- The lower front body panel of a white outdoor patrol robot. It sheds rain and spray and takes light knocks; a bumper ahead of it takes the real ones.
- Datum: x forward from the robot's middle, y from the centre line, z above ground, in mm.
- Side panels end at x 338. The body's lower edge is at z 86.
- The bumper's back is at x 389; its two 16 mm posts pass through at y ±118, z 100.
- Two sensor barrels, 34 in diameter, pass through at y ±148, z 197 and are held by this panel.
- A removable service hatch fills the middle, ±97 at the body's lower edge, z 86, narrowing to ±80 at z 213.
- A tinted window is bonded behind the upper edge. The window's own lower edge runs from z 224 at the centre to z 290 at y 215. Its top is screwed to the frame, and so it holds this panel's upper edge.
- Fixing points on the frame: M5 at y ±150, z 104, frame face at x 313.
- 100 a year.

One hundred large, shallow panels a year suit vacuum forming: one form, then a router. I use 3 mm ABS, painted. The panel runs from x 339 to about 372, so it is under 40 mm deep, and everything on it can be seen from the front. It therefore comes off the form straight forwards.

A crease near z 160 to 170 is the foremost line. The faces fall back above and below it, which stiffens a thin sheet and stays clear of the bumper.

The two screw seats are recessed to x 342 with flat floors 11 mm across and 30° walls, so the sheet isn't drawn thin there. Holes of 5.5 mm take the M5 screws, and spacers bridge the 26 mm to the frame. The post holes are 18 mm, 1 mm clear all round. The hatch opening has a 1 mm seam.

The upper edge starts at z 234 in the middle, which gives the window a 10 mm lap to bond to.

The model, in CadQuery:

```python
"""Nose."""

from math import cos, radians, tan
import cadquery as cq

WALL, SEAM, LAP_GAP = 3, 1, 0.1
HALF_WIDTH, WIDEST_X, SIDE_BOW = 258, -50, 5200
BELT_Z, BELT_PEAK_X, BELT_BOW = 243, -70, 5500
UPPER_LEAN, LOWER_LEAN, SILL_TUCK = 12, 7.5, 17
SILL_Z, KNEE_Z, SKIN_FOOT, SKIN_TOP = 86, 109, 70, 470
SILL_RING = (-334, -324, 182, -314, 303, 342, 158, 356)
KNEE_RING = (-349, -341, 199, -330, 306, 347, 168, 363)
BELT_RING = (-366, -357, 212, -340, 308, 358, 168, 375)  # the sides end a little early, to come off their form
TOP_RING = (-312, -304, 166, -293, 307, 335, 128, 348)
TAIL_CREASE_Z, NOSE_CREASE_Z = (211, 215), (172, 160)
NOSE_ROUND = 18
NOSE_SEAM_X = 338
TRIM_R = 7  # the routed edges have round inside corners
NOSE_TOP_EDGE = [(0, 234), (100, 236), (146, 243), (184, 272), (215, 272)]
NOSE_HATCH = [(100, 60), (80, 213)]
SONAR_Y, SONAR_Z, BEZEL_D = 148, 197, 34
SEAT_DRAFT, SEAT_D, FORM_R = 30, 13, 1.5
BUMPER_Z = 100
POST_Y, POST_D = 118, 16
NOSE_SEAT = (342, 150, 104)
CLEAR = {3: 3.4, 4: 4.5, 5: 5.5, 6: 6.6, 8: 9}


def tand(angle):
    return tan(radians(angle))


def both_sides(half):
    """A closed outline from the points of its right half."""
    return [*half, *[(-u, v) for u, v in reversed(half) if u]]


def pocket(side, inset=0, depth=15):
    """A drafted recess for a screw seat; with inset, the back of a sheet formed over it."""
    x, y, z = NOSE_SEAT
    return (
        cq.Workplane("YZ", origin=(x - inset, side * y, z))
        .circle(SEAT_D / 2 + inset * tand(45 - SEAT_DRAFT / 2))
        .workplane(offset=inset + depth)
        .circle(SEAT_D / 2 + inset / cos(radians(SEAT_DRAFT)) + depth * tand(SEAT_DRAFT))
        .loft(ruled=True)
        .faces("<X")
        .edges()
        .fillet(FORM_R + 0.6 * inset)
    )


def inset_polygon(points, by):
    """The corners of an anticlockwise polygon, moved in level so that each edge shifts by that much."""
    moved = []
    for a, b, c in zip([points[-1], *points], points, [*points[1:], points[0]]):
        n, m = (cq.Vector(p.y - q.y, q.x - p.x, 0).normalized() for p, q in ((a, b), (b, c)))
        moved.append(b + (n + m) * (by / (1 + n.dot(m))))
    return moved


def belt_z(x):
    return BELT_Z - (x - BELT_PEAK_X) ** 2 / BELT_BOW


def side_y(x, z):
    rise = z - belt_z(x)
    return HALF_WIDTH - (x - WIDEST_X) ** 2 / SIDE_BOW - abs(rise) * tand(UPPER_LEAN if rise > 0 else LOWER_LEAN)


def ring_corners(ring, z=None, tuck=0):
    """The control points of one ring, anticlockwise from the nose; without z it follows the belt line."""
    tail_x, tail_corner_x, tail_y, rear_x, front_x, nose_corner_x, nose_y, nose_x = ring
    front, middle, rear = (
        cq.Vector(x, side_y(x, z or belt_z(x)) - tuck, z or belt_z(x))
        for x in (front_x, (front_x + rear_x) / 2, rear_x)
    )
    left = [
        cq.Vector(nose_corner_x, nose_y, z or NOSE_CREASE_Z[0]),
        front,
        middle * 2 - (front + rear) * 0.5,
        rear,
        cq.Vector(tail_corner_x, tail_y, z or TAIL_CREASE_Z[1]),
    ]
    nose = cq.Vector(nose_x, 0, z or NOSE_CREASE_Z[1]) * 2 - cq.Vector(left[0].x, 0, left[0].z)
    tail = cq.Vector(tail_x, 0, z or TAIL_CREASE_Z[0]) * 2 - cq.Vector(left[-1].x, 0, left[-1].z)
    return [nose, *left, tail, *[cq.Vector(p.x, -p.y, p.z) for p in reversed(left)]]


def ring_wire(corners, inset, lean=UPPER_LEAN, lift=0):
    """One ring, moved in; its sides move further than its ends, because they lean."""
    ends, sides = inset_polygon(corners, inset), inset_polygon(corners, inset / cos(radians(lean)))
    p = [sides[k] + cq.Vector(0, 0, lift) if k in (2, 3, 9, 10) else ends[k] for k in range(12)]
    a, b, c, d = (p[k] + (p[j] - p[k]).normalized() * NOSE_ROUND for k, j in ((1, 0), (1, 2), (11, 10), (11, 0)))
    runs = [(d, p[0], a), (a, p[1], b), (b, p[2]), p[2:5], p[4:6], p[5:8], p[7:9], p[8:11], (p[10], c), (c, p[11], d)]
    return cq.Wire.assembleEdges([cq.Edge.makeBezier(list(run)) for run in runs])


def skin(inset=0):
    """The body's outer form, or the form that lies so far inside it."""
    rings = [
        ring_wire(ring_corners(SILL_RING, SKIN_FOOT, SILL_TUCK), inset, 24),
        ring_wire(ring_corners(KNEE_RING, KNEE_Z), inset, 0, inset / 6),
        ring_wire(ring_corners(BELT_RING), inset),
        ring_wire(ring_corners(TOP_RING, SKIN_TOP), inset),
    ]
    return cq.Workplane(obj=cq.Solid.makeLoft(rings, True))


def nose_form(inset=0):
    return skin(inset).cut(pocket(1, inset)).cut(pocket(-1, inset))


def nose_trim():
    start = NOSE_SEAM_X + SEAM + LAP_GAP
    length = 400 - start
    opening = (
        cq.Workplane("YZ", origin=(start, 0, 0))
        .polyline(both_sides([(y + SEAM, z + SEAM) for y, z in NOSE_HATCH]))
        .close()
        .extrude(length)
        .edges("|X")
        .fillet(12 + SEAM)
    )
    return (
        cq.Workplane("YZ", origin=(start, 0, 0))
        .polyline(both_sides([*NOSE_TOP_EDGE, (NOSE_TOP_EDGE[-1][0], SILL_Z)]))
        .close()
        .extrude(length)
        .edges("|X")
        .filter(lambda e: NOSE_TOP_EDGE[1][0] - 1 < abs(e.Center().y) < NOSE_TOP_EDGE[2][0] + 1)
        .fillet(TRIM_R)
        .cut(opening)
        .pushPoints([(SONAR_Y, SONAR_Z), (-SONAR_Y, SONAR_Z)])
        .circle(BEZEL_D / 2)
        .cutThruAll()
        .pushPoints([(POST_Y, BUMPER_Z), (-POST_Y, BUMPER_Z)])
        .circle(POST_D / 2 + 1)
        .cutThruAll()
    )


screw_holes = (
    cq.Workplane("YZ", origin=(NOSE_SEAT[0] - 6, 0, 0))
    .pushPoints([(side * NOSE_SEAT[1], NOSE_SEAT[2]) for side in (1, -1)])
    .circle(CLEAR[5] / 2)
    .extrude(12)
)

result = nose_form().intersect(nose_trim()).cut(nose_form(WALL)).cut(screw_holes)
```
